Track rollers on our robot are lifted in complete between two 12 mm cheeks that stand 170 mm apart. The axle is shorter than that gap, so something must come in from outside afterwards and carry each axle end.

Distances are from the roller's middle. The axle end is 25 mm in diameter and stops at 83, with an M12 thread in it. The bearing's inner ring ends at 67. A 35 × 62 × 7 shaft seal sits from 67.5 to 74.5 and needs a surface to run on. The cheek runs from 85 to 97, with a 35.3 mm hole. Shims outside it take up the welding error.

At one place the part has to pass through a 52 mm hole in the hull wall. When the robot rocks over an edge, each end carries 5.2 kN. Mud and water all round; 960 a year.

One turned piece can be both axle support and seal track. Its outside is 35 mm, which suits the seal and slides through the cheek's hole. A bore of 25.06 mm, 17 mm deep, goes over the axle end and holds it for 16 mm. The rim ends at 67, so it also keeps the bearing's inner ring in place.

Beyond the axle the sleeve closes to a 13.5 mm hole for the M12 screw. A flange of 48 × 6 mm stops it outside the cheek and still passes the 52 mm hole.

The weakest section is the thin wall just past the axle's end: 5.2 kN / 469 mm² = 11 MPa in shear. C45 carries that easily, but left plain it would fall short as a seal track. In mud the lip needs about 55 HRC and a ground surface; plain C45 bar has some 200 HB, below 20 HRC, and soft zinc wears off under the lip. So the 35 mm surface is induction-hardened to at least 55 HRC from 67 to 75, plunge-ground there to Ra 0.2 to 0.8 µm and kept free of zinc. The rest is zinc-plated against the wet. The bore is finished after the hardening, whose distortion could use up its 0.06 mm of play on the axle. The 1 mm chamfer on the leading edge keeps the seal's lip from being cut. At 960 a year it is plain bar work: turn, bore, part off, face; then the seal's track is hardened, the bore finished and the track ground.

The part in OpenSCAD (millimetres):

```openscad
// Seal sleeve.

$fn = 96;

HEAVY = 12;
CLEAR_12 = 13.5;
CHEEK_GAP = 170;
BEARING_IN = 50;
SLEEVE_D = 35;

AXLE_HALF = 83;
WHEEL_BEARING = 17;
CHEEK_FACE = CHEEK_GAP / 2 + HEAVY;
SLEEVE_FLANGE = 6;

function corner(p) = [p[0], p[1]];

// The point at distance c from a towards b.
function towards(a, b, c) = a + (b - a) * c / norm(b - a);

// A half section of [r, z] or [r, z, chamfer] as plain corners.
function chamfered(profile) = let (n = len(profile)) [
    for (i = [0 : n - 1])
        let (
            p = profile[i],
            before = profile[(i + n - 1) % n],
            after = profile[(i + 1) % n]
        )
        each len(p) > 2
            ? [for (q = [before, after]) towards(corner(p), corner(q), p[2])]
            : [p]
];

// A half section, revolved about the z axis.
module turned(profile) {
    rotate_extrude()
        polygon(chamfered(profile));
}

SLEEVE = [
    [CLEAR_12 / 2, AXLE_HALF + 1],
    [12.53, AXLE_HALF + 1],
    [12.53, BEARING_IN + WHEEL_BEARING, 0.5],
    [SLEEVE_D / 2, BEARING_IN + WHEEL_BEARING, 1],
    [SLEEVE_D / 2, CHEEK_FACE]
];
// The outside from 67 to 75 is the seal's track: induction-hardened to at least 55 HRC, plunge-ground to Ra 0.2 to 0.8 and free of zinc
SEAL_SLEEVE_PROFILE = [
    each SLEEVE,
    [24, CHEEK_FACE],
    [24, CHEEK_FACE + SLEEVE_FLANGE, 1],
    [CLEAR_12 / 2, CHEEK_FACE + SLEEVE_FLANGE]
];

turned(SEAL_SLEEVE_PROFILE);
```
